The lower bearing of a small rudder, flooded with sea water.

- Shaft: stainless steel, ground to 4.96 mm, turning ±25°.
- Housing: a printed nylon shoe with a blind seat 8 mm across and 14 mm deep. The shaft goes on through a 5.6 mm hole in the seat's floor.
- A tiller turns just below the open end of the seat, with 0.5 mm between, so nothing may stand out.
- Load: a push rod pulls sideways on the tiller with up to 75 N, 19 mm below the middle of the seat. The next bearing is 85 mm above it.
- The rudder's motor is small: the shaft must stay free in water 20 K colder than the workshop.
- No grease; silt is present.
- 40 a year.

The overhung pull puts 75 × 104 / 85 = 92 N on this bearing. Over 5 × 14 mm that is 1.3 MPa, light work for acetal, which runs in water without grease and hardly swells. It is turned from bar.

The outside is 8.08 mm, so the bush holds in its seat by a press fit of 0.08 mm, and its 14 mm length ends flush with the seat's open end, just above the tiller. A printed hole can be 0.2 mm off its size, which would leave the bush loose or could pinch the shaft, so the seat must be printed at 7.7 mm, which leaves at least 0.1 mm to cut, and reamed to 8 mm, down to its floor, before the bush goes in.

The bore needs care, because pressing closes it. At worst, in a seat that does not give, it loses about 0.09 mm. Cooling by 20 K takes another 0.01 mm. A 5.1 mm bore starts with 0.14 mm of play and so keeps at least 0.04 mm; a 5.0 mm bore could seize. The nylon seat does give, so the real play will be larger, which also lets silt wash through. Edges of 0.3 mm help the bush into its seat.

CAD program (build123d, mm):

```python
"""Rudder bush."""

from build123d import *

EDGE = 0.5                                  # default lead-in on turned edges; this bush takes 0.3
BUSH_D = 8
BUSH_L = 14
BUSH_BORE = 5.1                                                                      # the stock runs free with the bush pressed in and the sea cold


def outline(points, plane=Plane.XY):
    return plane * Face(Wire.make_polygon([Vector(*p) for p in points]))


def stepped(outside, inside=(), edge=EDGE, sunk=0, radii=()):
    """Half section of a turned piece about Z, from rows (diameter, z at its end).

    Every outer corner gets a lead-in, but for those of holes up to the diameter sunk that open in the floor of a bore.
    The corners in radii, as (diameter, z, radius), are rounded instead.
    """
    def corners(rows):
        starts = [0] + [end for _, end in rows]
        return [Vector(d / 2, z) for (d, end), start in zip(rows, starts) for z in (start, end)]

    points = corners(outside) + corners(inside or [(0, outside[-1][1])])[::-1]
    broken, round_ones = [], [Vector(d / 2, z) for d, z, _ in radii]
    for before, at, after in zip(points[-1:] + points, points, points[1:] + points[:1]):
        come, go = at - before, after - at
        size = min(edge, 0.4 * come.length, 0.4 * go.length)
        convex = at.X > (sunk / 2 if 0 < at.Y < outside[-1][1] else 0) and come.cross(go).Z > 0 and size >= 0.3 and at not in round_ones
        broken += [at - come.normalized() * size, at + go.normalized() * size] if convex else [at]
    return rounded(outline([tuple(p) for p in broken], Plane.XZ), radii)


def rounded(section, radii):
    """A half section with a radius at each of its corners (diameter, z, radius)."""
    for d, z, radius in radii:
        section = section.fillet_2d(radius, [section.vertices().sort_by_distance((d / 2, 0, z))[0]])
    return section


with BuildPart() as bush:
    revolve(stepped([(BUSH_D + 0.08, BUSH_L)], [(BUSH_BORE, BUSH_L)], edge=0.3), Axis.Z)

result = bush.part
```
